Two bellies a year are needed for a flooded, turtle-shaped underwater camera vehicle. Datum: x forward from the camera tube's axis, z up from the seam. The seam's half width is 11 mm at x = −338, 95 at −250, 143 at −111 and 125 at 0; the belly reaches z = −64. Eight M3 threads in the back, faces at z = 0.7, stand at (−61, ±84), (−140, ±98), (−200, ±84) and (−309, ±19). Between lies a 4 mm deck, top at z = 0.4, with 9.2 mm holes there; it passes on a 110 N tether pull. The back's rim, also at z = 0.4, has a rebate along each flank from x = −191 to 35; it starts 2.1 mm inside the seam's outline and goes up to z = 2.5.

Leave free the tube (101.6 × 185 mm over its caps), its view ahead of x = 6 within y = ±83, two 28 mm motors at (−232, ±113, −7), a 60 mm propeller duct at x = −111, and a 10 mm fairlead neck at the tail. The motors reach 30 mm aft from those points and tilt 3° down toward the stern. Each hangs on an arm, 14 mm wide and 16 mm deep, that runs inboard under the deck just ahead of it, and its 4 mm lead runs forward. The duct's propeller blades reach down to z = −43. Trim plates, 0.43 kg, sit low at x = −59 and −165. Fingers must stay out of the duct.

The belly is a closed double curve with much standing inside it, and only two are made a year, so I sinter it whole in PA12 and paint it. The wall is 3 mm, with 3.4 mm left under the tube and 5 mm along the seam. Two frames, 2 mm thick, stiffen the floor.

Spigots of 8.6 mm pass the deck's holes and meet the back at z = 0.7, which is 0.3 mm above the deck. The screws thus clamp nylon on nylon and leave the deck unstressed. If one tail spigot took the whole 110 N, its 44 mm² would see 2.5 MPa.

Two long printed shells never match exactly, so six holes are 3.6 mm and the tail pair are slots 4.6 mm long. A lip along each flank lines up the seam.

Across the duct's mouth, three bars and two rings, 26 to 31 mm and 43 to 48 mm in diameter, leave 6 mm gaps. The blades turn 21 mm behind the belly's outer face, and ISO 13857 asks for 10 mm behind such a slot. A single ring would leave 10 mm gaps, which stop a 12 mm test finger but let a slim finger through, and there the standard asks for 80 mm. The two rings keep nine tenths of the open area that the single one would give. Fifteen slots of 4 × 26 mm flood and drain the hull. Flat pads at z = −52 take the trim plates.

The model, in CadQuery:

```python
"""Lower shell."""

import math
import cadquery as cq

SEAM_Z = 64  # the seam above the belly's lowest point
SEAM_GAP = 0.8
RIM_Z = SEAM_GAP / 2
NOSE_R = 55
WALL, NOSE_WALL, RIM = 3, 4.5, 5  # back and belly, over the tube, along the seam
HULL = [
    (-338, 11, 9, 0, 2.0, 0.55, 10, 0, 2.2, 0.6),
    (-330, 22, 12, 0, 2.0, 0.7, 19, 0, 2.4, 0.8),
    (-310, 44, 21, 0, 2.0, 0.7, 33, 0, 2.4, 0.85),
    (-280, 72, 32, 0, 2.0, 0.7, 46, 0, 2.4, 0.9),
    (-250, 95, 42, 0, 2.0, 0.7, 53, 0, 2.3, 0.95),
    (-210, 119, 53, 0, 2.0, 0.7, 59, 0, 2.2, 1.0),
    (-160, 137, 62, 0, 2.1, 0.7, 63, 0, 2.2, 1.0),
    (-111, 143, 65, 0, 2.25, 0.65, 64, 0, 2.6, 1.0),
    (-60, 139, 62, 30, 2.4, 0.58, 62, 35, 2.8, 0.92),
    (-30, 133, 59, 57, 2.35, 0.57, 59, 59, 2.55, 0.8),
    (0, 125, NOSE_R, 77, 2.3, 0.58, NOSE_R, 77, 2.45, 0.7),
]
CHEEK = [(20, 117, 82, 0.57), (35, 110, 83, 0.54), (47, 100, 83, 0.52), (52, 94, 83, 0.5), (54.9, 86, 82, 0.5)]  # x, half width, level part, edge
CHEEK_FULLNESS = 2.2
ROOM_ENDS = (-333, 46)
FAIRLEAD_PLAY = 0.2
FAIRLEAD_HEAD, FAIRLEAD_NECK, FAIRLEAD_COLLAR = (18, 3), (10, ROOM_ENDS[0] - HULL[0][0] + 2 * FAIRLEAD_PLAY), (13, 2.6)  # diameter, length; the shells close on the neck
FAIRLEAD_L = FAIRLEAD_HEAD[1] + FAIRLEAD_NECK[1] + FAIRLEAD_COLLAR[1]
WINDOW_X, WINDOW_Y = 6, 83
LIP_ENDS = (-190, 34)
LIP_INSET = 2.6
LIP_W = 1.8
LIP_H = 1.6
DUCT_X, DUCT_BORE, DUCT_WALL = -111, 60, 2.5
GUARD_T, GUARD_BAR, GUARD_HUB, GUARD_RINGS = 5, 4, 14, [(43, 48), (26, 31)]  # three bars and two rings, the outer one first, across the duct's mouth in the belly; their 6 mm gaps keep fingers off the blades
SHELL_SCREWS = [(x, hand * y) for x, y in ((-61, 84), (-140, 98), (-200, 84), (-309, 19)) for hand in (1, -1)]
BOSS_D, SCREW_WELL_D, SCREW_SEAT_Z = 11.5, 7.5, -7
SHELL_CLEAR, TAIL_SCREWS, TAIL_SLOT_TRAVEL = 3.6, SHELL_SCREWS[-2:], 1
SPIGOT_D, SPIGOT_PLAY, SPIGOT_LEAD = 8.6, 0.3, 0.3
SHELL_SCREW_L = 12
RIB_X, RIB_T, RIB_H = (-140, -200), 2, 5  # frames inside the shell
FLOOD_SLOTS, FLOOD_SLOT = [(x, y) for x in range(-74, -130, -11) for y in (62, -62)] + [(x, 0) for x in (-246, -257, -268)], (4, 26)
NEST_TILT = 25
INSERT_L = {3: 5, 4: 6}
LEAD_IN = 0.5
TUBE_D = 101.6
TUBE_L = 180
TUBE_PLAY, FLANGE_PLAY = 0.8, 0.5  # round the tube and the caps in the cheeks
CAP_FLANGE_D = 101
CAP_FLANGE_T = 2.5
CAP_Y = TUBE_L / 2 + CAP_FLANGE_T
MOTOR_LEAD = 4
STERN_X, STERN_Y, STERN_Z = -232, 113, -7  # a stern motor's foot
STERN_TILT = 3
MOTOR_D, MOTOR_L = 28, 30
MOTOR_LEAD_R, MOTOR_ROOM = 10.5, 1.5
PAD_T = 6
ARM_L = 49
ARM_W = 14
ARM_T = 16
DECK_T = 4
DECK_TOP, DECK_UNDER = RIM_Z, RIM_Z - DECK_T
SPIGOT_TOP = DECK_TOP + SPIGOT_PLAY
WEIGHT_SCREWS = (20, -20)
WEIGHT_PAD = (20, 54)
WEIGHT_Z, WEIGHT_STACKS = -52, [(-59, 3), (-165, 1)]  # the pads' height; x and number of plates
ABOVE = (True, True, False)
HANDS = (1, -1)


def stern_plane(hand, along=0):
    """Square to a stern motor's shaft, so far aft of its foot; z points aft and x inboard."""
    tilt = math.radians(STERN_TILT)
    aft = cq.Vector(-math.cos(tilt), 0, -math.sin(tilt))
    return cq.Plane(cq.Vector(STERN_X, hand * STERN_Y, STERN_Z) + aft * along, (0, -hand, 0), aft)


def through(rows, x):
    """The row at x, on curves that pass through the given rows and never overshoot them."""
    steps = [b[0] - a[0] for a, b in zip(rows, rows[1:])]
    rates = [[(v - u) / h for u, v in zip(a, b)] for a, b, h in zip(rows, rows[1:], steps)]
    slopes = [rates[0], *([2 * p * q / (p + q) if p * q > 0 else 0 for p, q in zip(a, b)] for a, b in zip(rates, rates[1:])), rates[-1]]
    k = min(max(sum(r[0] <= x for r in rows) - 1, 0), len(steps) - 1)
    t, h = (x - rows[k][0]) / steps[k], steps[k]
    weights = ((1 + 2 * t) * (1 - t) ** 2, t * t * (3 - 2 * t), h * t * (1 - t) ** 2, h * t * t * (t - 1))
    return [sum(w * value for w, value in zip(weights, column)) for column in zip(rows[k], rows[k + 1], slopes[k], slopes[k + 1])]


def hull_row(x, room=False):
    """Half width, height, level part, fullness and edge at x, of the belly; room: of the hollow inside it."""
    row = through(HULL + [(at, half, *2 * (0, level, CHEEK_FULLNESS, edge)) for at, half, level, edge in CHEEK], x)
    half, (high, level, full, edge) = row[1], row[6:]
    if x > 0:
        high = math.sqrt((NOSE_R - room * NOSE_WALL) ** 2 - x * x)
    if room:
        aft, fore = hull_row(x - 0.5), hull_row(x + 0.5)
        half -= RIM * math.hypot(1, fore[0] - aft[0])
        if x <= 0:
            high -= max(WALL * math.hypot(1, fore[1] - aft[1]), NOSE_WALL + x / 20)
    return half, high, level, full, edge


def hull_z(y, half, high, level, full, edge):
    """The height of a section at y."""
    return high * max(1 - (max(abs(y) - level, 0) / (half - level)) ** full, 0) ** edge


def hull_section(x, room, spans=22):
    """The outline across the hull at x, closed along the seam; its points lie closer toward the flanks."""
    row = hull_row(x, room)
    fine = [cq.Vector(x, y, -hull_z(y, *row)) for y in (row[0] * math.cos(k * math.pi / 600) for k in range(601))]
    run = [0]
    for p, q in zip(fine, fine[1:]):
        run.append(run[-1] + (q - p).Length * (0.4 + ((p.y + q.y) / 2 / row[0]) ** 4))
    points = [fine[0]]
    for k in range(1, spans):
        s = run[-1] * k / spans
        i = sum(r <= s for r in run) - 1
        points.append(fine[i] + (fine[i + 1] - fine[i]) * ((s - run[i]) / (run[i + 1] - run[i])))
    points.append(fine[-1])
    return cq.Wire.assembleEdges([cq.Edge.makeSpline(points, parameters=list(range(spans + 1))), cq.Edge.makeLine(points[-1], points[0])])


def skin(room=False):
    """The belly as one solid, or the room inside it."""
    tail, nose = ROOM_ENDS if room else (HULL[0][0], CHEEK[-1][0])
    radius = NOSE_R - room * NOSE_WALL
    places = [tail * (1 - k / 26) ** 1.15 for k in range(26)] + [radius * math.sin(math.asin(nose / radius) * k / 10) for k in range(11)]
    return cq.Workplane(obj=cq.Solid.makeLoft([hull_section(x, room) for x in places]))


def seam_points(start, end, inset, hand=1):
    """Points along the seam's outline from x = start to end, set in by inset, to port (hand 1) or starboard (-1)."""
    points = []
    for x in (start + (end - start) * k / 16 for k in range(17)):
        slope = hull_row(x + 0.5)[0] - hull_row(x - 0.5)[0]
        points.append((x + inset * slope / math.hypot(1, slope), hand * (hull_row(x)[0] - inset / math.hypot(1, slope))))
    return points


def seam_strip(start, end, outer, inner, hand=1):
    """The band between two insets of the seam's outline, drawn on the rim."""
    a, b = seam_points(start, end, outer, hand), seam_points(start, end, inner, hand)
    return cq.Workplane(origin=(0, 0, -RIM_Z)).spline(a).lineTo(*b[-1]).spline(b[::-1]).close()


def shell_room():
    """The hollow of the shell, less what stands in it: bosses, frames, the duct, and the weights' pads."""
    under = cq.Workplane(origin=(0, 0, DECK_UNDER))
    room = (
        skin(room=True)
        .cut(under.pushPoints(SHELL_SCREWS).circle(BOSS_D / 2).extrude(-2 * SEAM_Z))
        .cut(under.center(DUCT_X, 0).circle(DUCT_BORE / 2 + DUCT_WALL).extrude(-2 * SEAM_Z))
    )
    pads = (
        cq.Workplane(origin=(0, 0, WEIGHT_Z))
        .pushPoints([(x, 0) for x, _ in WEIGHT_STACKS])
        .rect(*WEIGHT_PAD)
        .extrude(-SEAM_Z)
        .edges("|Z")
        .fillet(6)
    )
    room = room.cut(pads)
    for x in RIB_X:
        half, high, *shape = hull_row(x, room=True)
        reach = next(y for at, y in SHELL_SCREWS if at == x)
        crown = [(y, RIB_H - hull_z(y, half, high, *shape)) for y in (reach * k / 4 for k in range(-4, 5))]
        frame = (
            cq.Workplane("YZ", origin=(x, 0, 0))
            .spline(crown)
            .lineTo(reach, -2 * SEAM_Z)
            .lineTo(-reach, -2 * SEAM_Z)
            .close()
            .extrude(RIB_T / 2, both=True)
        )
        room = room.cut(frame)
    return room


def shell_openings():
    """What both shells leave free: the window, the camera tube with its caps, the stern motors and the fairlead."""
    openings = (
        cq.Workplane(origin=(WINDOW_X, 0, 0))
        .box(2 * NOSE_R, 2 * WINDOW_Y, 4 * NOSE_R, centered=(False, True, True))
        .union(cq.Workplane("XZ").circle(TUBE_D / 2 + TUBE_PLAY).extrude(TUBE_L / 2 + TUBE_PLAY, both=True))
        .union(cq.Workplane("XZ").circle(CAP_FLANGE_D / 2 + FLANGE_PLAY).extrude(CAP_Y + FLANGE_PLAY, both=True))
    )
    for hand in HANDS:
        motor = cq.Workplane(stern_plane(hand, -PAD_T - 2 * MOTOR_ROOM)).circle(MOTOR_D / 2 + MOTOR_ROOM).extrude(MOTOR_L + PAD_T + 2 * MOTOR_ROOM)
        openings = openings.union(motor)
    fairlead = cq.Workplane("YZ", origin=(ROOM_ENDS[0], 0, 0)).circle(FAIRLEAD_NECK[0] / 2 + FAIRLEAD_PLAY).extrude(FAIRLEAD_L, both=True)
    return openings.union(fairlead)


def guard_gaps():
    """The gaps between the guard's hub, rings and bars."""
    mouth = cq.Workplane(origin=(DUCT_X, 0, 0))
    gaps = mouth.circle(DUCT_BORE / 2).circle(GUARD_HUB / 2).extrude(-2 * SEAM_Z)
    for inner, outer in GUARD_RINGS:
        gaps = gaps.cut(mouth.circle(outer / 2).circle(inner / 2).extrude(-2 * SEAM_Z))
    bar = mouth.center(DUCT_BORE / 2, 0).rect(DUCT_BORE, GUARD_BAR).extrude(-2 * SEAM_Z)
    for angle in (0, 120, 240):
        gaps = gaps.cut(bar.rotate((DUCT_X, 0, 0), (DUCT_X, 0, 1), angle))
    return gaps


def nested(shell):
    """A shell as it lies in the powder bed: turned 25 degrees about y, nose down, from the brief's datum, which all the rest of the program keeps to."""
    return shell.rotate((0, 0, 0), (0, 1, 0), NEST_TILT)


def make_lower_shell():
    shell = skin().cut(cq.Workplane(origin=(0, 0, -RIM_Z)).box(800, 400, SEAM_Z, centered=ABOVE))
    shell = shell.cut(shell_room())
    for hand in HANDS:
        shell = shell.union(seam_strip(*LIP_ENDS, LIP_INSET, LIP_INSET + LIP_W, hand).extrude(SEAM_GAP + LIP_H))
    shell = shell.cut(shell_openings())

    for hand in HANDS:  # notches that the stern motors, their brackets and their leads drop into
        motor = (
            cq.Workplane(origin=(-MOTOR_L / 2, 0, 0))
            .box(MOTOR_L, MOTOR_D + 2 * MOTOR_ROOM, SEAM_Z, centered=ABOVE)
            .rotate((0, 0, 0), (0, 1, 0), -STERN_TILT)
            .translate((STERN_X, hand * STERN_Y, STERN_Z))
        )
        bracket = cq.Workplane(origin=(STERN_X + ARM_W / 2, hand * (STERN_Y - ARM_L / 3), DECK_UNDER - ARM_T - 1)).box(
            ARM_W + 3, ARM_L * 2 / 3, SEAM_Z, centered=ABOVE
        )
        lead = cq.Workplane(origin=(STERN_X + 1.5 * ARM_W, hand * (STERN_Y - MOTOR_LEAD_R), STERN_Z - MOTOR_LEAD / 2 - 1)).box(
            3 * ARM_W - 2, MOTOR_LEAD + 1, SEAM_Z, centered=ABOVE
        )
        shell = shell.cut(motor).cut(bracket).cut(lead)

    shell = shell.cut(cq.Workplane(origin=(DUCT_X, 0, GUARD_T - SEAM_Z)).circle(DUCT_BORE / 2).extrude(SEAM_Z))
    shell = shell.cut(guard_gaps())
    shell = shell.cut(
        cq.Workplane(origin=(0, 0, -SEAM_Z / 2)).pushPoints(FLOOD_SLOTS).slot2D(FLOOD_SLOT[1], FLOOD_SLOT[0], 90).extrude(-SEAM_Z)
    )

    spigots = (  # spigots that locate the deck
        cq.Workplane(origin=(0, 0, DECK_UNDER))
        .pushPoints(SHELL_SCREWS)
        .circle(SPIGOT_D / 2)
        .extrude(SPIGOT_TOP - DECK_UNDER)
        .faces(">Z")
        .edges()
        .chamfer(SPIGOT_LEAD)
    )
    shell = shell.union(spigots)

    seat = cq.Workplane(origin=(0, 0, SCREW_SEAT_Z))
    for d, depth in ((SHELL_CLEAR, SHELL_SCREW_L), (SCREW_WELL_D, -SEAM_Z)):  # the screws' holes, and the wells for their heads
        shell = shell.cut(seat.pushPoints([place for place in SHELL_SCREWS if place not in TAIL_SCREWS]).circle(d / 2).extrude(depth))
        shell = shell.cut(seat.pushPoints(TAIL_SCREWS).slot2D(TAIL_SLOT_TRAVEL + d, d).extrude(depth))

    shell = (
        shell.copyWorkplane(cq.Workplane(origin=(0, 0, WEIGHT_Z)))
        .pushPoints([(x, y) for x, _ in WEIGHT_STACKS for y in WEIGHT_SCREWS])
        .cskHole(5, 5 + 2 * LEAD_IN, 90, depth=INSERT_L[4] + 1)  # for M4 inserts
    )
    return nested(shell)


result = make_lower_shell()
```
